A helical gear rack, 24 mm square and 1,000 mm long, drives a loader along a welded steel beam, and needs a true seat there. The beam is a tube with an 8 mm wall whose top may lie 3 mm high or low; the rack's underside must end up 5 mm above the nominal surface. From the rack's back as datum, its M6 screws lie 8 mm in, at a pitch of 125 mm, the first 62.5 mm from the end, and go into the tube. The pinion pushes with up to 2,000 N along the rack, 770 N towards its back and 710 N up or down. Four racks butt end to end on each beam, so 400 seats a year are needed.

No tube is straight enough to carry a ground rack, so the seat is a steel bar welded on plain and milled afterwards, when welding can no longer move it. S235 welds to the tube without trouble.

The bar starts 12 mm thick. With the tube 3 mm low, the seat is 8 mm thick and the shoulder 11, which still leaves 1 mm to cut; with it 3 mm high, 2 mm of seat remains.

The seat is 25 mm wide, 1 mm more than the rack. Along the rack's back runs a shoulder 5 mm wide and 3 mm high. The 770 N presses the rack against it, so the shoulder both sets the line and takes the load. Eight 6.6 mm holes let the M6 screws through to the tube's wall; these hold the rack down against the 710 N. At 1,000 mm each seat matches one rack.

The model, in CadQuery:

```python
"""X rack seat. The rack's back lies on the shoulder, at y = 0."""

import cadquery as cq

CLEAR = {4: 4.5, 5: 5.5, 6: 6.6, 8: 9, 12: 14}
# helical rack, module 2, 24 square
GEAR_X_LENGTH = 1000
GEAR_X_HOLES = 8
RACK_PITCH = 125
RACK_HOLE = 8
SEAT_T = 5
SHOULDER_W = 5
SHOULDER_H = 3
X_RACK_SEAT_W = 25

seat = cq.Workplane("XY").box(
    GEAR_X_LENGTH, X_RACK_SEAT_W, SEAT_T, centered=(True, False, False)
)
shoulder = cq.Workplane("XY", origin=(0, -SHOULDER_W, 0)).box(
    GEAR_X_LENGTH, SHOULDER_W, SEAT_T + SHOULDER_H, centered=(True, False, False)
)

result = (
    seat.union(shoulder)
    .copyWorkplane(cq.Workplane("XY", origin=(0, RACK_HOLE, SEAT_T)))
    .rarray(RACK_PITCH, 1, GEAR_X_HOLES, 1)
    .hole(CLEAR[6], SEAT_T)
)
```
